Design the piece that closes the sprung front bumper of a round floor robot from below and guides its 3 mm of travel to the rear. Measured from the robot's centre and the floor, the bumper's wall ends at z 19 with an outer radius of 145. Its five screw bosses, 4.6 across for 2.2 mm screws, end at z 14 on a radius of 140.2, at 0, ±46 and ±82 degrees from the nose. On each side the bumper ends at y 4.8, and the body's fixed rear band begins at y 1.5. The chassis floor, 137 in radius and cut away round the bosses, lies between z 12 and 14 and has four slots, each 6.6 long in the direction of travel: two 6.8 wide at x ±32, y 126.5, and two 4.1 wide at x ±127, y 10.5. Sills of 10 mm pass underneath. Someone may drag the robot by its bumper, with up to 14 N on one guide.

Guiding and closing can be one moulding, so I make a half ring in ABS. A flat flange runs under the chassis floor with 0.2 of play, and a skirt 1.7 thick rises to meet the bumper's wall at z 19. The underside is at z 10.2, clear of the sill, and its outer edge is bevelled.

Four pegs of 3.6 mm stand up through the slots. Slot length less peg, 6.6 − 3.6, gives the 3 mm of travel. In the narrow side slots they have 0.25 to each side, in the nose slots 1.6, so a glancing blow can turn the bumper a little. Their tips taper to find the slots. A pull of 14 N bends a peg's root to 14 × 2.2 / 4.6 = 7 MPa; the flange beside it bears more, which is to be tested.

At each screw a 7.2 mm pad rises to the bumper's boss, and a 4.7 mm recess hides the head above the underside.

The model, in CadQuery:

```python
"""Bumper strip."""

from math import atan2, cos, degrees, hypot, radians, sin, tan
import cadquery as cq

SIDES = (1, -1)  # right, left
DRAFT = 0.6
CLEAR_22 = 2.4
UNDER_Z, FLOOR_Z = 12.0, 14.0  # the two faces of the chassis floor
BELLY_Z = 10.2  # the underside, which clears a sill of 10
SEAM_Z = 19.0  # where the white wall meets the dark band
BAND_R = 144.6
BUMPER_END_Y = 4.8
BUMPER_BOSS_R = 140.2
BUMPER_BOSS_ANGLES = (0, 46, -46, 82, -82)
STRIP_Z, STRIP_R = BELLY_Z, 134.0
GUIDES, GUIDE_D = [(s * x, y) for x, y in ((32, 128), (127, 12)) for s in SIDES], 3.6


def lean(height, angle=DRAFT):
    return height * tan(radians(angle))


BUMPER_BOSSES = [(-BUMPER_BOSS_R * sin(radians(a)), BUMPER_BOSS_R * cos(radians(a))) for a in BUMPER_BOSS_ANGLES]


def turned(section):
    """A section (r, z), revolved about Z."""
    return cq.Workplane("XZ").polyline(section).close().revolve(360, (0, 0), (0, 1))


def posts(points, d, z0, z1):
    """Round bosses or holes."""
    return cq.Workplane("XY", origin=(0, 0, z0)).pushPoints(points).circle(d / 2).extrude(z1 - z0)


def bar(a, b, width, z0, z1):
    """A web with round ends from a to b."""
    dx, dy = b[0] - a[0], b[1] - a[1]
    return (
        cq.Workplane("XY", origin=(0, 0, z0))
        .pushPoints([((a[0] + b[0]) / 2, (a[1] + b[1]) / 2)])
        .slot2D(hypot(dx, dy) + width, width, degrees(atan2(dy, dx)))
        .extrude(z1 - z0)
    )


top = UNDER_Z - 0.2
strip = turned([(STRIP_R, STRIP_Z), (141.2, STRIP_Z), (BAND_R + 0.07, 13), (BAND_R, SEAM_Z), (BAND_R - 1.7, SEAM_Z), (BAND_R - 1.8, 13.4), (140.9, top), (STRIP_R, top)])

end_y, high, low = BUMPER_END_Y + 0.1, SEAM_Z + 1, STRIP_Z - 1
strip = strip.cut(
    cq.Workplane("YZ")
    .polyline([(end_y, high), (end_y - 200, high), (end_y - 200, low), (end_y - lean(high - low), low)])
    .close()
    .extrude(160, both=True)
)

# Guide pegs and sunk screw seats
peg = turned([(0, top), (GUIDE_D / 2, top), (GUIDE_D / 2, FLOOR_Z + 0.6), (GUIDE_D / 2 - 0.6, FLOOR_Z + 2.6), (0, FLOOR_Z + 2.6)])
for x, y in GUIDES:
    out = (STRIP_R + 2) / hypot(x, y)
    strip = strip.union(bar((x, y), (x * out, y * out), 7, STRIP_Z, top))
    strip = strip.union(peg.translate((x, y, 0)))

strip = (
    strip.union(posts(BUMPER_BOSSES, 7.2, top, FLOOR_Z))
    .cut(posts(BUMPER_BOSSES, 4.7, STRIP_Z, UNDER_Z + 0.2))
    .cut(posts(BUMPER_BOSSES, CLEAR_22, UNDER_Z, FLOOR_Z))
)

result = strip
```
